Lid of a pool robot's watertight pod. The pod, 1.3 kg, hangs by it from the shell. Datum: the middle of the sealing face, Z up.

- Pod: opening 144 x 84 mm, corners 20 mm; sealing cord on a 152 x 92 mm path. Ten 2.9 mm screws at (±25, ±54), (±74.5, ±44.5), (±82, 0).
- Shell: four 7.4 mm bosses at (±46, ±58), ending 3 mm up, with 3.5 mm screws from below. Shell and lid may shrink differently.
- Switch at x = -30 and charging socket at x = 20, both M12, seated 32 mm up on rubber washers. They pass shell holes of 31 and 29.2 mm.
- Charging cap: soft; its 18.6 mm plug seals the socket's well, 36.5 mm up. Its 21.7 mm bead needs an edge 2.2 mm above the seat.
- Light pipe: 4 mm, at (8, 25), flange seated 23.3 mm up, O-ring 4 x 1.5 mm.
- Water to 3 m; 30,000 a year.

At 3 m the water presses on the lid with 0.03 × 13,500 = 405 N, onto its seal. Bending is the worry, as a sagging lid loosens the cord. The plate is 3 mm of glass-filled PP with three cross ribs, 2 x 5 mm. On a 42 mm strip one rib raises the stiffness from 95 to about 260 mm⁴. A lip 10 mm deep centres the lid and stiffens it between screws. Creep remains to be tested.

Two hollow necks, 30 and 28 mm across, carry switch and socket up through the shell. The socket's neck ends in a collar, undercut by 0.8 mm for the cap's bead; two slides form it. A narrow boss holds the light pipe's O-ring in a 6.4 mm gland.

The shell's bosses sit in four cups that are slots pointing at the lid's middle. Each cup leaves its boss 0.5 mm nearer or further out, while the four together keep the pod centred. The screw holes are 4.2 mm, so in practice the 3.5 mm screws allow 0.35 mm either way.

The model, in CadQuery:

```python
"""Pod lid, Z up. The middle of its sealing face lies at (0, 0, 184)."""

import math
import cadquery as cq

WALL = 2.5
DRAFT = 0.6  # degrees, in bores and on the light pipe's boss
COVE = 1.25
POD_COVE = 1.5
SMALL_CLEAR = 3.3
SMALL_BOSS = 6.4
LARGE_BOSS = 7.4
SWITCH_X, PORT_X = -30, 20
SWITCH_NECK_D = 30
DECK_Z = 216
PORT_NECK_D, PORT_COLLAR_D, PORT_WELL_D, PORT_TOP = 28, 23.2, 18, 220.5
PORT_GROOVE = (0.8, 2.2)  # depth and height of the groove that the cap snaps into
LAMP_X = 8
LAMP_Y = 25
PIPE_D = 4
PIPE_SEAT_Z = 207.3
PIPE_GLAND = (6.4, 2.1)
POD_X, POD_Y, POD_R, POD_WALL = 72, 42, 20, 3  # inside of the tub at its mouth
POD_TOP = 184
POD_FLANGE = 8
GASKET_OUT = 4
LID_LIP, LID_RIB = 10, 5
LID_END_X = 82
LID_SCREWS = [(sx * x, sy * y) for x, y in ((25, 54), (74.5, 44.5)) for sx in (1, -1) for sy in (1, -1)] + [(LID_END_X, 0), (-LID_END_X, 0)]
HANGERS = [(x, y) for x in (46, -46) for y in (58, -58)]
HANGER_SLIDE, HANGER_CLEAR, HANGER_EAR = 0.5, 4.2, 13  # each boss may lie so much nearer or further out in its cup
LID_TOP = POD_TOP + POD_WALL


def lean(height, draft):
    return abs(height) * math.tan(math.radians(draft))


def turned(x, y, *points):
    """A half section (radius, z) revolved about the upright axis through (x, y)."""
    return cq.Workplane("XZ", origin=(x, y, 0)).polyline(points).close().revolve(360, (0, 0), (0, 1))


def peg(x, y, d, z0, z1):
    """A round boss or core pin of diameter d at z0, drawn up to z1 and narrowing by the draft."""
    return cq.Workplane("XY", origin=(x, y, z0)).circle(d / 2).extrude(z1 - z0, taper=DRAFT)


def pod_ring(out, z0, z1, draft=0):
    """The tub's outline, grown by out."""
    def section(grow):
        return cq.Sketch().rect(2 * (POD_X + grow), 2 * (POD_Y + grow)).vertices().fillet(POD_R + grow)

    end = section(out - lean(z1 - z0, draft)).moved(cq.Location(cq.Vector(0, 0, z1 - z0)))
    return cq.Workplane("XY", origin=(0, 0, z0)).placeSketch(section(out), end).loft(ruled=True)


def lid_ear(x, y, width):
    """A flat tab with round ends, from the gasket out to the point (x, y)."""
    u, v = (math.copysign(max(abs(a) - half + POD_R, 0), a) for a, half in ((x, POD_X), (y, POD_Y)))
    run = math.hypot(u, v) - POD_R - GASKET_OUT
    tab = cq.Sketch().rect(run + width, width).vertices().fillet(width / 2 - 0.05)
    return (
        cq.Workplane("XY")
        .placeSketch(tab)
        .extrude(POD_WALL)
        .translate((-run / 2, 0, POD_TOP))
        .rotate((0, 0, 0), (0, 0, 1), math.degrees(math.atan2(v, u)))
        .translate((x, y, 0))
    )


def hanger_cup():
    """A cup for one of the shell's bosses, long along X. The four point at the middle, and keep the pod there however lid and shell shrink."""
    def body(*rows):
        slots = []
        for out, z in rows:
            d = LARGE_BOSS + 2 * out
            slots.append(cq.Workplane("XY", origin=(0, 0, LID_TOP + z)).slot2D(2 * HANGER_SLIDE + d, d).val())
        return cq.Workplane(obj=cq.Solid.makeLoft(slots, True))

    return body((1.9, 0), (1.8, 2.5)).cut(body((0.12, 0), (0.16, 1.8), (0.7, 2.5)))


switch_r, port_r, collar_r, well_r = SWITCH_NECK_D / 2, PORT_NECK_D / 2, PORT_COLLAR_D / 2, PORT_WELL_D / 2
groove_r, groove_top, gland_r, gland_z = collar_r - PORT_GROOVE[0], DECK_Z + PORT_GROOVE[1], PIPE_GLAND[0] / 2, PIPE_SEAT_Z - PIPE_GLAND[1]

lid = pod_ring(POD_FLANGE, POD_TOP, LID_TOP)
for x, y in LID_SCREWS:
    lid = lid.union(lid_ear(x, y, SMALL_BOSS + 3.6))
for x, y in HANGERS:
    lid = lid.union(lid_ear(x, y, HANGER_EAR))

# the lip pilots the lid, and stiffens it between its screws
lip_core = pod_ring(-2.75, POD_TOP, POD_TOP - LID_LIP, -1).edges(">Z").fillet(POD_COVE)
lid = lid.union(pod_ring(-0.25, POD_TOP, POD_TOP - LID_LIP, 2).cut(lip_core))

# ribs against the water's pressure
rib_tip = 1 - lean(LID_RIB, 2)
for x in (0, 42, -58):
    rib = (
        cq.Workplane("XZ")
        .polyline([(x - 1, POD_TOP), (x + 1, POD_TOP), (x + rib_tip, POD_TOP - LID_RIB), (x - rib_tip, POD_TOP - LID_RIB)])
        .close()
        .extrude(POD_Y, both=True)
    )
    lid = lid.union(rib.intersect(pod_ring(-1.5, POD_TOP, POD_TOP - LID_RIB)))

switch_neck = turned(SWITCH_X, 0, (0, LID_TOP), (switch_r + 0.4, LID_TOP), (switch_r, DECK_Z - 0.7), (switch_r - 0.7, DECK_Z), (0, DECK_Z))
port_neck = turned(
    PORT_X, 0,
    (0, LID_TOP), (port_r + 0.35, LID_TOP), (port_r, DECK_Z - 0.7), (port_r - 0.7, DECK_Z), (groove_r, DECK_Z),
    (groove_r, groove_top), (collar_r, groove_top), (collar_r - 0.03, PORT_TOP - 0.6), (collar_r - 0.6, PORT_TOP),
    (well_r + 0.4, PORT_TOP), (well_r, PORT_TOP - 0.5), (well_r - 0.05, DECK_Z), (0, DECK_Z),
)
lamp_boss = peg(LAMP_X, LAMP_Y, 2 * gland_r + 4, LID_TOP, PIPE_SEAT_Z)
lid = lid.union(switch_neck).union(port_neck).union(lamp_boss)

# coves at the feet of the two necks and the lamp's boss
lid = lid.edges(cq.selectors.BoxSelector((-50, -35, LID_TOP - 0.01), (50, 35, LID_TOP + 0.01))).fillet(POD_COVE)

cup = hanger_cup()
for x, y in HANGERS:
    lid = lid.union(cup.rotate((0, 0, 0), (0, 0, 1), math.degrees(math.atan2(y, x))).translate((x, y, 0)))

# bores of the necks
for x, d in ((SWITCH_X, SWITCH_NECK_D - 5), (PORT_X, PORT_NECK_D - 4.6)):
    lid = lid.cut(peg(x, 0, d, POD_TOP, DECK_Z - WALL).faces(">Z").edges().fillet(COVE))

# light pipe's bore and gland
lid = lid.cut(peg(LAMP_X, LAMP_Y, PIPE_D + 0.8, POD_TOP, gland_z))
lid = lid.cut(turned(LAMP_X, LAMP_Y, (0, gland_z), (gland_r, gland_z), (gland_r, PIPE_SEAT_Z - 0.3), (gland_r + 0.3, PIPE_SEAT_Z), (0, PIPE_SEAT_Z)))

# holes for the switch, the port, the screws and the hangers
deck_holes = cq.Workplane("XY", origin=(0, 0, DECK_Z - 3)).pushPoints([(SWITCH_X, 0), (PORT_X, 0)]).circle(12.2 / 2).extrude(4)
screw_holes = cq.Workplane("XY", origin=(0, 0, POD_TOP)).pushPoints(LID_SCREWS).circle(SMALL_CLEAR / 2).extrude(POD_WALL)
hanger_holes = cq.Workplane("XY", origin=(0, 0, POD_TOP)).pushPoints(HANGERS).circle(HANGER_CLEAR / 2).extrude(POD_WALL)

result = lid.cut(deck_holes).cut(screw_holes).cut(hanger_holes)
```
